A pinion hangs on the lower end of a reducer's vertical shaft and needs an end stop that keeps it up against the shaft's shoulder. Take the pinion's underside as zero, up positive. The pinion has a round recess there, 52 mm across and 8 mm deep, and above it a 40 mm bore with a 0.5 mm chamfer and a keyway 12 mm wide and 3.3 mm deep. The shaft ends at +9 mm, inside the bore, with a central M10 thread 22 mm deep.

A housing swings past only 4 mm under the pinion, so nothing may hang below zero. The teeth are straight and give no steady axial force; the stop resists weight, shocks and the screw's own pull. The pinion turns at up to 60 rpm in both directions. Greasy surroundings, 200 a year.

The stop has to clamp the pinion, not the shaft. The shaft ends 1 mm above the recess floor, so a flat disc in the recess bears on the pinion alone and the screw's pull goes into the shoulder.

The disc is 51 mm across, which leaves 0.5 mm all round in the recess. It bears on a ring about 4.5 mm wide outside the chamfered bore; only at the keyway's corners is that down to about 1 mm. It is 8 mm thick, the full depth of the recess: as stiff as the room allows, and flush underneath.

A countersunk M10 screw stays inside that thickness; a cap screw's 10 mm head wouldn't. Its cone is 22.4 mm wide at the mouth and 5.7 mm deep, with 2.3 mm of plain 11 mm hole left below it.

Turned C45 bar is strong enough without hardening. The outer edges have 0.5 mm chamfers, and the disc is tumbled and blackened against rust.

The model, in CadQuery:

```python
"""Steering washer, drawn upside down: z = 0 is the face on the recess floor, 8 mm above the pinion's underside, and z runs down."""

import cadquery as cq

CLEAR = {4: 4.5, 6: 6.6, 8: 9, 10: 11, 12: 13.5, 16: 17.5}
SUNK_HEAD = 2.24  # ISO 10642: head diameter over thread diameter
STEER_RECESS = (52, 8)


def washer(outside, thickness, screw):
    """An end washer for a countersunk screw; the shaft's end lies under z = 0."""
    return (
        cq.Workplane("XY")
        .circle(outside / 2)
        .extrude(thickness)
        .edges("%CIRCLE")
        .chamfer(0.5)
        .faces(">Z")
        .workplane(origin=(0, 0, thickness))
        .cskHole(CLEAR[screw], SUNK_HEAD * screw, 90)
    )


result = washer(STEER_RECESS[0] - 1, STEER_RECESS[1], 10)
```
